Five signal pins must be held and insulated in the top of a motor's encoder cover, at up to 100 °C. From the window's centre, x right and y rearward, the cover offers an opening of 7.3 x 9.5 mm, 12 deep, whose upper 1.5 mm is 11.1 mm long in y. The pins are 0.6 mm thick with 1 mm knurled barrels, at (-1.1, -2.2), (-1.1, 0), (-1.1, 2.2), (1.1, 1.1) and (1.1, -1.1); their tips stand 1.5 mm below the top. The plug's nose reaches 5 mm down. Its outline is the four-sided figure through the outer pins, grown by 1.45 mm. It must enter only one way round, before it meets a pin. 50,000 a year are wanted.

The pins need exact places in an insulator, so they are set in the mould and PBT-GF30 is shot round them. No pressing follows, and each knurled barrel sits tight in its floor.

The body is 7.2 x 9.4 mm and 7.2 mm deep. It hangs in the window by ledges 1.5 mm thick, flush with the cover's top, so a gasket can lie flat over the joint. The ledges only keep it from going down, so it is also glued into the window, and the glue holds it when the plug is pulled off. The rear ledge stops 0.45 mm short, which keeps room for the gate's mark.

The well follows the nose's D-shaped outline with 0.1 mm of play all round. Turned about, the nose does not go in. It is 5.2 mm deep, 0.2 mm more than the nose needs, and a 0.3 mm bevel leads the nose in. The pins start 1.5 mm down, so the nose is already guided when it meets them.

That leaves walls of about 0.95 mm beside the well and a 2 mm floor round the barrels.

The part in FreeCAD (millimetres):

```python
"""Encoder socket."""

import math

import FreeCAD as App
import Part
from FreeCAD import Vector

MOULD_DRAFT, LEAD_IN = 1, 0.3
GATE_ROOM = 0.5  # left free before a gate for its vestige
ENCODER_SOCKET, ENCODER_SOCKET_TOP = (7.2, 9.4, 7.2), (7.2, 11)
SOCKET_R = 1.5
SOCKET_LEDGE = 1.5
SOCKET_PLAY = 0.05
SIGNAL_WAYS = [(-1.1, -2.2), (-1.1, 0), (-1.1, 2.2), (1.1, 1.1), (1.1, -1.1)]  # 5 V, 0 V, shield, data pair
SIGNAL_PIN = (0.6, 1, 1.3)
SIGNAL_WELL = 5.2
NOSE_PLAY = 0.1
NOSE_WALL = 0.8
ENCODER_SOCKET_GATE = (0, ENCODER_SOCKET_TOP[1] / 2 + SOCKET_PLAY - GATE_ROOM)


def drafted(corners, radius, depth):
    """The outline at a depth below z = 0: a counterclockwise polygon grown by a radius, less the draft."""
    radius -= depth * math.tan(math.radians(MOULD_DRAFT / 2))
    points = [Vector(x, y, -depth) for x, y in corners]
    edges = []
    for i, corner in enumerate(points):
        before, after = points[i - 1], points[(i + 1) % len(points)]
        n1 = (corner - before).cross(Vector(0, 0, 1)).normalize()
        n2 = (after - corner).cross(Vector(0, 0, 1)).normalize()
        middle = (n1 + n2).normalize()
        start, end = corner + n1 * radius, corner + n2 * radius
        edges.append(Part.Arc(start, corner + middle * radius, end).toShape())
        edges.append(Part.LineSegment(end, after + n2 * radius).toShape())
    return Part.Wire(edges)


def signal_nose(grow=0):
    """One D-shaped nose round the signal contacts, which enters only the right way round."""
    corners = [SIGNAL_WAYS[0]] + SIGNAL_WAYS[:1:-1]
    return corners, SIGNAL_PIN[2] / 2 + NOSE_WALL + grow


size = ENCODER_SOCKET
top = ENCODER_SOCKET_TOP
well = SIGNAL_WELL
ways = SIGNAL_WAYS
barrel = SIGNAL_PIN[1]
gate = ENCODER_SOCKET_GATE

blocks = []
for (length, width), depth in ((size[:2], size[2]), (top, SOCKET_LEDGE)):
    x, y = length / 2 - SOCKET_R, width / 2 - SOCKET_R
    corners = [(-x, -y), (x, -y), (x, y), (-x, y)]
    sections = [drafted(corners, SOCKET_R, 0), drafted(corners, SOCKET_R, depth)]
    blocks.append(Part.makeLoft(sections, True, True))
socket = blocks[0].fuse(blocks[1]).removeSplitter()

# flat at the gate
socket = socket.cut(Part.makeBox(10, 10, 10, Vector(-5, gate[1], -5)))

# well for the nose, with its lead-in
corners, radius = signal_nose(NOSE_PLAY)
sections = [
    drafted(corners, radius + LEAD_IN, 0),
    drafted(corners, radius, LEAD_IN),
    drafted(corners, radius, well),
]
socket = socket.cut(Part.makeLoft(sections, True, True))

for x, y in ways:
    socket = socket.cut(Part.makeCylinder(barrel / 2, size[2] + 1, Vector(x, y, -size[2] - 1)))

result = socket.removeSplitter()
Part.show(result)
```
